Six of these sheets, bonded into a stack 2.1 mm tall, form the iron core of a small brushless motor. The stack is glued on a 4.7 mm spigot, and twelve magnets turn round it on an inner diameter of 11.3 mm. It takes nine coils of 0.25 mm enamelled wire, over 0.1 mm of insulation in the slots. The sheets must line up with each other in stacking and the stack must be clocked in the winding machine. The motor gives 2.2 mN m at 45,000 rpm. Four motors go into each aircraft, so 1,200,000 sheets are needed a year.

Twelve poles at 45,000 rpm reverse the field at 4,500 Hz, so the core must be thin, silicon-alloyed sheet. Six sheets in 2.1 mm means 0.35 mm M270-35A. Thinner sheet would lose less at this frequency, and heating is to be tested. At 1.2 million a year a progressive die is the natural tool.

The 11 mm disc leaves a 0.15 mm air gap, and the 4.75 mm bore leaves 0.05 mm for glue. Nine teeth are 1 mm wide. The yoke behind them is 0.7 mm, more than the half tooth width it needs, since a tooth's flux splits two ways there. The tooth tips spread to leave 0.9 mm slot mouths, still 0.7 mm once insulated, through which the wire passes. A round notch in the bore clocks the sheets. It lies behind a tooth, where the iron is deepest.

CAD program (build123d, mm):

```python
"""Stator lamination."""

from functools import cache
from math import cos, radians, sin
from build123d import *

TEETH, STATOR_D, STATOR_BORE, YOKE_R, TOOTH_W, SHOE_T, SLOT_MOUTH = 9, 11, 4.75, 3.1, 1, 0.5, 0.9
SHEET_T = 0.35
SLOT_CORNER = 0.2
INDEX_D, INDEX_AT = 0.8, 2.25  # a notch in the bore clocks the sheets on the stacking mandrel, and the stack in the winder


def polar(r, angle):
    return r * cos(radians(angle)), r * sin(radians(angle))


def stator_slot():
    """One slot between two teeth, about +x, open past the stator's rim."""
    with BuildSketch() as slot:
        Circle(STATOR_D / 2 - SHOE_T)
        Circle(YOKE_R, mode=Mode.SUBTRACT)
        root = TOOTH_W / 2 / sin(radians(180 / TEETH))
        x, y = polar(STATOR_D, 180 / TEETH)
        Polygon((root, 0), (root + x, -y), (root + x, y), align=None, mode=Mode.INTERSECT)
        fillet(slot.vertices(), SLOT_CORNER)
        with Locations((STATOR_D / 2 + 0.2, 0)):
            Rectangle(2 * SHOE_T, SLOT_MOUTH, align=(Align.MAX, Align.CENTER))
    return slot.sketch


@cache
def make_lamination():
    with BuildPart() as sheet:
        with BuildSketch():
            Circle(STATOR_D / 2)
            Circle(STATOR_BORE / 2, mode=Mode.SUBTRACT)
            with Locations((INDEX_AT, 0)):
                Circle(INDEX_D / 2, mode=Mode.SUBTRACT)
            with PolarLocations(0, TEETH, start_angle=180 / TEETH):
                add(stator_slot(), mode=Mode.SUBTRACT)
        extrude(amount=SHEET_T)
    return sheet.part


result = make_lamination()
```
